- Hand lever that locks the track block of a pump head by turning a cam shaft through 180°.
- Datum: the shaft's axis. The shaft is 10 mm thick, with a 5 mm cross hole right through its middle.
- The lever swings in a slot in the block, 5.4 mm wide at its floor. The floor lies 2.5 mm below the axis and stops the lever at both ends of its swing. The block's flank cuts the slot off 39 mm from the axis and falls away outwards.
- Nothing else keeps the shaft from sliding endwise out of the block.
- Turning the shaft takes an estimated 0.81 N m; the hand may need 50 N at most. Design load: 40 N at the grip, 47.5 mm from the axis.
- 2,000 a year, used at every tube change and wiped with water and ethanol.

A round bar does the whole job, so the lever is turned from stainless 303, which stands the wiping.

The arm is 5 mm thick. It runs in the 5.4 mm slot with 0.2 mm on each side, and so also holds the cam shaft endwise. Lying on the slot's floor, it is exactly level at both stops. A 40 N pull bends it most where it leaves the shaft: 40 x 42.5 / 12.3 = 138 MPa, which 303 carries. A 4 mm arm would see 271 MPa, about where annealed 303 starts to yield.

The length follows from the block. The grip must start beyond its flank, so a 7 mm thick handle runs from 40 to 51.5 mm, where a finger gets underneath. At 47.5 mm the estimated torque needs 810 / 47.5 = 17 N, still to be tested.

The inner end is a knurled seat 9 mm long, pressed into the cross hole. It stops 1 mm short of the shaft's far side, so nothing sticks out there. Both ends are chamfered by 0.6 mm.

CAD program (build123d, mm):

```python
"""Lever. Origin: the cam's axis."""

from build123d import *

UP, DOWN = (Align.CENTER, Align.CENTER, Align.MIN), (Align.CENTER, Align.CENTER, Align.MAX)
LEVER_D = 5
LEVER_L = 51.5
LEVER_TAIL = 4
LEVER_SEAT = 9
HANDLE_D = 7
HANDLE_L = 11.5
PRESS = 0.03

with BuildPart() as lever:
    with Locations((0, 0, LEVER_L)):
        Cylinder(HANDLE_D / 2, HANDLE_L, align=DOWN)
        Cylinder(LEVER_D / 2, LEVER_L, align=DOWN)
    with Locations((0, 0, -LEVER_TAIL)):
        Cylinder((LEVER_D + PRESS) / 2, LEVER_SEAT, align=UP)  # knurled seat, drawn plain
    rims = lever.edges().filter_by(GeomType.CIRCLE).sort_by(Axis.Z)
    chamfer([rims[0], rims[-1]], 0.6)

result = lever.part
```
